- Holds a drive wheel's gearmotor to a mower's chassis, and seals and supports the shaft.
- Datum: axle line; z outward from the chassis face, in mm.
- Chassis: 66 square face at z 0 with a 46 bore, 7 deep, and an O-ring round the bore; bosses at ±25.5, ±25.5.
- Gearmotor: 42 mm body with its face at z 0, M4 threads on a 35 circle, 12 mm shaft. Its screws have 7.6 mm button heads, sealed underneath, as their holes lie inside the O-ring. The shaft must not be forced out of line with its bearing.
- Bearing 6801 (12 × 21 × 5) and lip seal 12 × 22 × 7, the seal outermost.
- Wheel: hub starts at z 19, wheel face at z 24, tyre's middle at z 44.
- Loads: 360 N kerb shock at the tyre; 15 N m peak torque.
- Mud, wet grass, hosing.
- Two per mower: 10,000 a year.

The part joins a motor, a bearing and a seal on one axis. It is moulded in PA6-GF30, to be stiff. Peak torque puts 15 / (4 × 0.0175) = 214 N on each motor screw.

Moulded bores would not be round and in line enough, so the seats are moulded undersize and then bored in one pass: 20.95 mm for the bearing, 0.05 mm tight, and 22 mm for the seal, with a lead-in. They lie in a central boss that ends at z 17, 2 mm short of the hub.

A 45.7 mm spigot, 5 mm long, centres the flange in the chassis. The gearbox sits in it with 0.2 mm of play, and the 4.4 mm screw holes allow the same shift. So the bearing is to line up the gearbox before its screws are tightened. The screws' heads must not hinder this: beside the boss, 7.7 mm seats would leave them 0.05 mm, while the gearbox may shift 0.1 mm each way. So the seats are 8 mm wide, which leaves 0.2 mm, and the boss is 26.6 mm across at its tip; at 27 mm it would reach into them.

The plate is 3 mm thick, with a wall round its edge up to z 22. The kerb shock acts 38 mm outside the bearing; the seat is to be tested for it.

The part in OpenSCAD (millimetres):

```openscad
// Motor flange.

$fn = 144;
eps = 0.01;

DRAFT = 1;  // degrees on bosses, ribs and collars
ROOT = 1.5;
CLEAR = 4.4;
NECK = 66;  // side of the square collar
NECK_X = 170;  // its seam
NECK_END = 192;  // the flange's end
NECK_SCREW = 25.5;  // the screws' offset
NECK_R = 9;
MOTOR_D = 42;
MOTOR_PCD = 35;
SPIGOT_D = 45.8;
SPIGOT_L = 5;

FLANGE_T = 3;
SEAL_TOP = 17;
SEAL_FLOOR = FLANGE_T + 6;
SEAL_D = 22;  // seal DIN 3760 A 12 x 22 x 7 in 22 H8
SEAL_LEAD_IN = [22.8, 1.5];  // diameter, depth
BEARING_SEAT = 20.95;  // bearing 6801
FLANGE_HOLE = 17;
HEAD_SEAT = 8;  // the flat that each screw's head has between the root radii, with room to shift with the gearbox
BOSS_D = 26.6;
RIM = 2.5;
FINE_DRAFT = 0.6;

long = NECK_END - NECK_X;
screws = concat(
    [for (x = [-1, 1], y = [-1, 1]) [x * NECK_SCREW, y * NECK_SCREW]],
    [for (a = [0 : 90 : 270]) MOTOR_PCD / 2 * [cos(a), sin(a)]]
);

function lean(height, degrees = DRAFT) = abs(height) * tan(degrees);

function arc(centre, r, from, to, steps = 24) =
    [for (k = [0 : steps]) let (a = from + (to - from) * k / steps) centre + r * [cos(a), sin(a)]];

// The hull of its children, set at the centres of the square's corner radii.
module square_hull() {
    c = NECK / 2 - NECK_R;
    hull()
        for (x = [-c, c], y = [-c, c])
            translate([x, y, 0]) children();
}

module boss() {
    root_r = BOSS_D / 2 + lean(SEAL_TOP - FLANGE_T, FINE_DRAFT);
    fillet_x = root_r + ROOT * tan(45 - FINE_DRAFT / 2);
    rotate_extrude()
        polygon(concat(
            [[0, FLANGE_T - 1], [fillet_x, FLANGE_T - 1]],
            arc([fillet_x, FLANGE_T + ROOT], ROOT, 270, 180 + FINE_DRAFT),
            [[BOSS_D / 2, SEAL_TOP], [0, SEAL_TOP]]
        ));
}

module pocket() {
    top = long + 1;
    top_r = NECK_R - RIM;
    floor_r = top_r - lean(top - FLANGE_T);
    fillet_x = floor_r - ROOT * tan(45 - DRAFT / 2);
    difference() {
        square_hull()
            rotate_extrude()
                polygon(concat(
                    [[0, FLANGE_T]],
                    arc([fillet_x, FLANGE_T + ROOT], ROOT, -90, -DRAFT),
                    [[top_r, top], [0, top]]
                ));
        boss();  // the boss stays clear of the heads' seats
    }
}

// Centres itself in the collar; the gearbox floats in it until the bearing has lined it up.
module spigot() {
    outer = (SPIGOT_D - 0.1) / 2;
    inner = (MOTOR_D + 0.2) / 2;
    root = outer + lean(SPIGOT_L, FINE_DRAFT);
    rotate_extrude()
        polygon([
            [inner + 0.4, -SPIGOT_L],
            [outer, -SPIGOT_L],
            [root, 0],
            [root, eps],
            [inner, eps],
            [inner, -SPIGOT_L + 0.4]
        ]);
}

module flange_bore() {
    rotate_extrude()
        polygon([
            [0, SEAL_TOP + eps],
            [SEAL_LEAD_IN[0] / 2, SEAL_TOP + eps],
            [SEAL_LEAD_IN[0] / 2, SEAL_TOP],
            [SEAL_D / 2, SEAL_TOP - SEAL_LEAD_IN[1]],
            [SEAL_D / 2, SEAL_FLOOR],
            [(BEARING_SEAT + 0.4) / 2, SEAL_FLOOR],
            [BEARING_SEAT / 2, SEAL_FLOOR - 0.5],
            [BEARING_SEAT / 2, FLANGE_T],
            [0, FLANGE_T]
        ]);
}

difference() {
    union() {
        square_hull() cylinder(h = long, r1 = NECK_R, r2 = NECK_R - lean(long));
        spigot();
    }
    pocket();
    for (p = screws) translate([p[0], p[1], 0]) {
        translate([0, 0, FLANGE_T])
            cylinder(h = 2 * ROOT, d1 = HEAD_SEAT, d2 = HEAD_SEAT + 2 * lean(2 * ROOT, FINE_DRAFT));
        translate([0, 0, -eps]) cylinder(h = FLANGE_T + 2 * eps, d = CLEAR);
    }
    translate([0, 0, -1]) cylinder(h = long + 1, d = FLANGE_HOLE);
    flange_bore();
}
```
